This is the blade of a knife gate valve, which cuts through pulp and shuts a 78 mm bore. Heights are from the pipe axis.

- Seal side: a rubber lip stands 1.2 mm above a metal land, 88.8 mm inside and 96.5 mm outside. The entering edge must not catch the lip.
- Upstream side: two stops, 10 mm wide and 22 mm off centre, slope at 30° on a cone centred 12 mm up. They stop the blade with its tip 50 mm below the axis.
- The slot is 101.5 mm wide, with 6.3 mm between land and far wall.
- Packing grips the whole outline from 93 to 117 mm up.
- The stem straddles the top in a 6 mm slot whose floor is 192 mm up, with M6 screws at 171.5 and 185.5 mm.
- A 90 mm lift must clear the bore.
- 10 bar; 9 kN push at the stop, 2 kN pull.
- 1,500 a year.

The blade is wetted and rubbed, so it is 316 plate: laser cut from 6 mm, milled, drilled, ground to 5.8 mm and polished. Supported at 88.8 mm, it sees 1.24 × (44.4 / 5.8)² × 1 MPa = 73 MPa at 10 bar.

It is 100 mm wide, with 0.75 mm of play a side, and its end is a half circle that follows the bore. Lifted 90 mm, the tip stands 40 mm up, 1 mm past the bore.

The edge has three parts. A 2 mm lead-in on the seal side clears the lip by 0.8 mm. A 1 mm land keeps the edge from being a feather. The 30° bevel upstream cuts and fits the stops.

The long edges are rounded R2, so that the packing can close round them. The top edge sits on the floor of the stem's slot, so the push bypasses the screws in their 6.4 mm holes. Four 6 mm holes are spare.

CAD program (CadQuery, mm):

```python
"""Gate. x runs up from the pipe axis, z towards the seal side."""

from math import cos, radians, sin, tan
import cadquery as cq

FACE_Z = 25.5
FLOOR_GAP = 4
GATE_W, GATE_TOP, GATE_CORNER, GATE_EDGE_R = 100, 192, 3, 2
GATE_T = 5.8  # 6 mm plate, ground on both sides
BEVEL_R, BEVEL_ANGLE, BEVEL_LAND = 62, 30, 1
LEAD_IN, LEAD_IN_ARC = 2, 65  # clears the seat's lip by 0.8 when the gate lies on the land
SCREW_X, SCREW_HOLE = (171.5, 185.5), 6.4
SPARE_HOLES, SPARE_D = [(181, -43), (181, -31), (168, -43), (179, -15)], 6
BEVEL_X, BEVEL_Z = BEVEL_R - GATE_W / 2, GATE_T / 2 - LEAD_IN - BEVEL_LAND


def behind_bevel():
    """The conical ring upstream of the gate's bevel: cut from the gate, whose two stops slope on the same cone."""
    run, outer = 2 * GATE_T / tan(radians(BEVEL_ANGLE)), BEVEL_R + 2 * FLOOR_GAP
    return (
        cq.Workplane("YZ", origin=(BEVEL_X, 0, 0))
        .polyline([
            (outer, BEVEL_Z),
            (outer, -FACE_Z),
            (BEVEL_R - run, -FACE_Z),
            (BEVEL_R - run, BEVEL_Z - 2 * GATE_T),
            (BEVEL_R, BEVEL_Z),
        ])
        .close()
        .revolve(180, (0, 0, 0), (0, 1, 0))
    )


def lead_in_waste():
    """What the lead-in takes off the gate's seat side; it runs out along two tangents."""
    r, arc, slope = GATE_W / 2, radians(LEAD_IN_ARC), tan(radians(BEVEL_ANGLE))
    path = (
        cq.Workplane("XY")
        .moveTo(0, r / sin(arc))
        .lineTo(-r * cos(arc), r * sin(arc))
        .threePointArc((-r, 0), (-r * cos(arc), -r * sin(arc)))
        .lineTo(0, -r / sin(arc))
    )
    return (
        cq.Workplane("XZ", origin=(-r, 0, GATE_T / 2 - LEAD_IN))
        .polyline([(-1, -slope), (GATE_T / slope, GATE_T), (-1, GATE_T)])
        .close()
        .sweep(path)
    )


def gate_blank():
    """The round-ended plate, with its top corners rounded."""
    r = GATE_W / 2
    return (
        cq.Workplane("XY")
        .moveTo(0, -r)
        .lineTo(GATE_TOP, -r)
        .lineTo(GATE_TOP, r)
        .lineTo(0, r)
        .threePointArc((-r, 0), (0, -r))
        .close()
        .extrude(GATE_T / 2, both=True)
        .edges("|Z and >X")
        .fillet(GATE_CORNER)
    )


# round edges, which run through the packing
rounded = cq.Workplane("XY").box(2 * GATE_TOP, GATE_W, GATE_T).edges("|X").fillet(GATE_EDGE_R)

gate = (
    gate_blank()
    .intersect(rounded)
    .cut(behind_bevel())
    .cut(lead_in_waste())
    .copyWorkplane(cq.Workplane("XY", origin=(0, 0, GATE_T / 2)))
    .pushPoints([(x, 0) for x in SCREW_X])
    .hole(SCREW_HOLE)
    .pushPoints(SPARE_HOLES)
    .hole(SPARE_D)
)

result = gate
```
